- Job: outboard half of a 60 mm mecanum wheel on an indoor robot car; it traps the rollers against an inboard half.
- Datum: wheel centre, z outward.
- Nine barrel rollers, 24 long, 10.6 across the belly, 8.1 at the ends. Centres at radius 24.7, z = 0; axes 45° to the axle, outer ends leaning anticlockwise seen from outside. Each turns on a loose steel pin, 2 × 28 ±0.1.
- Inboard half, meeting at z = 0: centring lip 33 across, 1.2 high; 2 mm floor with a 16 mm central hole; three 2.2 tapping screws at radius 12.2, each at the same angle round the wheel as a roller's centre, entering 6 mm; a 3.2 locating hole opposite one screw.
- Drive: hexagon 7 across flats, z −9 to −1.5, held by a central 2.2 screw.
- Cap: 29 across, seated at z = 8.5, with a 7 mm boss down to z = 1.6.
- Load: 6 N; 0.08 N m.
- Room: 28 outward.
- Yearly: 6,000.

Nine slanted pins would need angled holes in a closed hub. Here each pocket and pin slot opens toward z = 0, so an ABS moulding with 1° draft (0.5° in the hexagon socket, the sides of the pin slots and the screw pilots; none in the central 3.5 mm screw hole, which is only 2 mm long) leaves a straight-pull tool. At 6,000 a year that tool is worthwhile.

The lobes stay about 1 mm inside the rollers, so only rollers touch the floor. Each pocket allows 0.3 mm at a roller's end. The pin slots are 2.1 mm wide, and the two halves together give 28.2 mm of length, enough for the longest pin at 28.1. Funnels lead the pin ends in. A 3 mm dowel sets the angle between the halves before the pins reach their slots.

The central boss passes through the other half's floor to reach the hexagon. It is 11.5 mm across at its end, which leaves 1.6 mm outside the socket's corners. A 2 mm web separates the socket from the cap's well.

CAD program (FreeCAD, mm):

```python
"""Outer hub A."""

import FreeCAD as App
import Part
from FreeCAD import Vector
from math import cos, radians, sin, tan

DRAFT, LEAD_IN, SLIP_PLAY = 1, 0.4, 0.2  # of the moulded pieces
WHEEL_R = 30
TRACK = 144
BOX_T = 18.8
SHAFT_OUT = 9
MOTOR_X = 33.7  # the gearbox's inboard face
ROLLERS, ROLLER_ANGLE, ROLLER_CIRCLE = 9, 45, 24.7
ROLLER_L, ROLLER_END_R = 24, 4.05
ROLLER_R = WHEEL_R - ROLLER_CIRCLE
ROLLER_END_PLAY, ROLLER_SIDE_PLAY = 0.3, 0.5
PIN_D = 2
PIN_L = 28
PIN_PLAY = 0.05
FUNNEL_Y, FUNNEL = 9.7, [(1.75, 4), (1.7, 6.8), (0.9, 9.2)]  # lead-in of a pin's slot as radius and height
FLANGE = [(26, 7.5), (24.6, 11.8), (20.5, 14.1), (14.6, 12.9)]  # radius and height of the dished face
LOBE_CIRCLE, LOBE_TURN, LOBE_Z, LOBE_SLOPE, LOBE_SIZE, LOBE_BLEND = 24.3, 20, 8.6, 20, (4.7, 6.6), 2
LOBE_ROWS = [(1.04, -13), (1.02, -7), (1, -1.5), (0.97, 1.4), (0.88, 3.4), (0.69, 4.7), (0.4, 5.5), (0.1, 5.8)]
DRUM_R, DRUM_BORE_R, GROOVE_R, GROOVE_TOP = 18.4, 16.6, 23, 11.6
HUB_FLOOR = 6.5
HUB_WALL = 2
HUB_SCREWS, HUB_SCREW_CIRCLE, HUB_POST_D, TAPPING_PILOT = 3, 12.2, 4.8, 1.7
DOWEL_D, DOWEL_L = 3, 3.5
HUB_BORE = 3.5
BOSS_D, HEX_AF, HEX_L = 11.5, 7, 7.5
SHAFT_END = MOTOR_X + BOX_T + SHAFT_OUT - TRACK / 2
COUPLER_WEB = 1.5
BOSS_END = SHAFT_END + COUPLER_WEB
AXLE_SEAT = BOSS_END + HEX_L + 2.5
CAP_D = 29
CAP_Z = HUB_FLOOR + HUB_WALL
CAP_H = 4
CAP_GAP = 0.6  # round the cap's rim, for the stub of its gate
CAP_PLAY = 0.15
CAP_BOSS_R = 3.45


def on_roller(along, across):
    """A point beside a roller's axis, as (way round the wheel, height)."""
    c, s = cos(radians(ROLLER_ANGLE)), sin(radians(ROLLER_ANGLE))
    return along * c - across * s, along * s + across * c


def lean(height):
    return height * tan(radians(DRAFT))


def polygon(points):
    """A flat face with the given corners."""
    return Part.Face(Part.makePolygon(points + points[:1]))


def revolved(*points):
    """A body of revolution about z, from (radius, height) corners."""
    profile = polygon([Vector(r, 0, z) for r, z in points])
    return profile.revolve(Vector(0, 0, 0), Vector(0, 0, 1), 360)


def polar(shape, count, start=0):
    """Copies of a shape, evenly spaced about z."""
    return [shape.rotated(Vector(0, 0, 0), Vector(0, 0, 1), start + i * 360 / count) for i in range(count)]


def lobe():
    across = Vector(1, 0, 0)
    along = Vector(0, cos(radians(LOBE_SLOPE)), sin(radians(LOBE_SLOPE)))
    rows = []
    for size, rise in LOBE_ROWS:
        centre = Vector(LOBE_CIRCLE, 0, LOBE_Z + rise)
        ellipse = Part.Ellipse(centre + along * (LOBE_SIZE[1] * size), centre - across * (LOBE_SIZE[0] * size), centre)
        rows.append(Part.Wire([ellipse.toShape()]))
    return Part.makeLoft(rows, True, False, False, 8)


def roller_pocket(reach):
    """Room for one roller and a slot with a funnel for the end of its pin, all open toward the wheel's middle plane."""
    end, seat = ROLLER_L / 2 + ROLLER_END_PLAY, PIN_L / 2 + 2 * PIN_PLAY
    slot = PIN_D / 2 + PIN_PLAY
    heel = on_roller(seat, -slot)

    x = DRUM_R + 0.6
    corner = Vector(x, *on_roller(end, ROLLER_END_R + ROLLER_SIDE_PLAY))
    tail = Vector(x, *on_roller(-7, ROLLER_R + ROLLER_SIDE_PLAY - 0.3))
    sides = Part.makePolygon([corner, Vector(x, *on_roller(end, -end - 1.5)), tail])
    arc = Part.Arc(tail, Vector(x, *on_roller(0, ROLLER_R + ROLLER_SIDE_PLAY)), corner).toShape()
    room = Part.Face(Part.Wire(sides.Edges + [arc])).extrude(Vector(reach, 0, 0))

    outline = [on_roller(end - 2, slot), (heel[0] + lean(heel[1] - 4), 4), heel, on_roller(seat, slot)]
    side = polygon([Vector(ROLLER_CIRCLE - 2 * slot, y, z) for y, z in outline]).extrude(Vector(4 * slot, 0, 0))

    top = on_roller(seat, slot)[1]
    wide = slot + lean(top) / 2
    outline = [(-wide, 0), (wide, 0), (slot, top), (-slot, top)]
    front = polygon([Vector(ROLLER_CIRCLE + x, -WHEEL_R, z) for x, z in outline]).extrude(Vector(0, 2 * WHEEL_R, 0))

    funnel = revolved((0, FUNNEL[0][1]), *FUNNEL, (0, FUNNEL[-1][1]))
    funnel.translate(Vector(ROLLER_CIRCLE, FUNNEL_Y, 0))
    return room.fuse([side.common(front), funnel]).removeSplitter()


def flange_groove():
    """Cores the flange out from the rollers' side."""
    return revolved((DRUM_R, 0), (GROOVE_R, 0), (GROOVE_R - lean(GROOVE_TOP), GROOVE_TOP - 1), (GROOVE_R - 1.5, GROOVE_TOP),
                    (DRUM_R + 0.8, GROOVE_TOP), (DRUM_R + lean(GROOVE_TOP), GROOVE_TOP - 0.6))


def lobed_flange():
    corners = [FLANGE[-1], (0, FLANGE[-1][1]), (0, 0), (FLANGE[0][0] + 0.3, 0), FLANGE[0]]
    sides = Part.makePolygon([Vector(r, 0, z) for r, z in corners])
    spline = Part.BSplineCurve()
    spline.interpolate(Points=[Vector(r, 0, z) for r, z in FLANGE],
                       InitialTangent=Vector(-0.04, 0, 1), FinalTangent=Vector(-1, 0, -0.5))
    profile = Part.Face(Part.Wire(sides.Edges + [spline.toShape()]))
    flange = profile.revolve(Vector(0, 0, 0), Vector(0, 0, 1), 360)

    flange = flange.fuse(polar(lobe(), ROLLERS, LOBE_TURN))
    below = Part.makeBox(3 * WHEEL_R, 3 * WHEEL_R, WHEEL_R, Vector(-1.5 * WHEEL_R, -1.5 * WHEEL_R, -WHEEL_R))
    flange = flange.cut(below).removeSplitter()

    lobes = [edge for face in flange.Faces if isinstance(face.Surface, Part.BSplineSurface) for edge in face.Edges]
    dish = [edge for face in flange.Faces if isinstance(face.Surface, (Part.SurfaceOfRevolution, Part.Cone)) for edge in face.Edges]
    flange = flange.makeFillet(LOBE_BLEND, [edge for edge in lobes if any(edge.isSame(other) for other in dish)])

    flange = flange.cut(flange_groove())
    return flange.cut(polar(roller_pocket(WHEEL_R), ROLLERS)).removeSplitter()


def outer_hub_hollow():
    return Part.makeCone(DRUM_BORE_R, DRUM_BORE_R - lean(HUB_FLOOR), HUB_FLOOR)


def hex_socket():
    depth = HEX_L + 0.5
    flat = (HEX_AF + SLIP_PLAY) / 2
    rings = []
    for apothem, z in [(flat, BOSS_END), (flat - depth * tan(radians(DRAFT / 2)), BOSS_END + depth)]:
        r = apothem / cos(radians(30))
        rings.append(Part.makePolygon([Vector(r * cos(radians(60 * (i % 6))), r * sin(radians(60 * (i % 6))), z) for i in range(7)]))
    return Part.makeLoft(rings, True, True)


def outer_hub():
    hub = lobed_flange().cut(outer_hub_hollow())
    cap_r = CAP_D / 2 + CAP_GAP
    hub = hub.cut(Part.makeCone(cap_r, cap_r + lean(2 * CAP_H), 2 * CAP_H, Vector(0, 0, CAP_Z)))

    boss_h = HUB_FLOOR - BOSS_END
    hub = hub.fuse(Part.makeCone(BOSS_D / 2, BOSS_D / 2 + lean(boss_h), boss_h, Vector(0, 0, BOSS_END)))
    hub = hub.cut(hex_socket())
    seat_r, seat_h = CAP_BOSS_R + CAP_PLAY, CAP_Z - AXLE_SEAT
    hub = hub.cut(Part.makeCone(seat_r, seat_r + lean(seat_h), seat_h, Vector(0, 0, AXLE_SEAT)))
    hub = hub.cut(Part.makeCylinder(HUB_BORE / 2, 2 * WHEEL_R, Vector(0, 0, -WHEEL_R)))

    at = Vector(HUB_SCREW_CIRCLE, 0, 0)
    post = Part.makeCone(HUB_POST_D / 2, HUB_POST_D / 2 + lean(HUB_FLOOR), HUB_FLOOR, at)
    pilot = Part.makeCone(TAPPING_PILOT / 2 + lean(HUB_FLOOR) / 2, TAPPING_PILOT / 2, HUB_FLOOR + 0.3, at)
    hub = hub.fuse(polar(post, HUB_SCREWS)).cut(polar(pilot, HUB_SCREWS))

    # the dowel clocks the inner hub before the pins reach their slots
    tip = DOWEL_D / 2 - lean(DOWEL_L)
    dowel = revolved((0, -DOWEL_L), (tip - LEAD_IN, -DOWEL_L), (tip, LEAD_IN - DOWEL_L), (DOWEL_D / 2 + lean(HUB_FLOOR), HUB_FLOOR), (0, HUB_FLOOR))
    dowel.translate(Vector(-HUB_SCREW_CIRCLE, 0, 0))
    return hub.fuse(dowel).removeSplitter()


result = outer_hub()
Part.show(result)
```
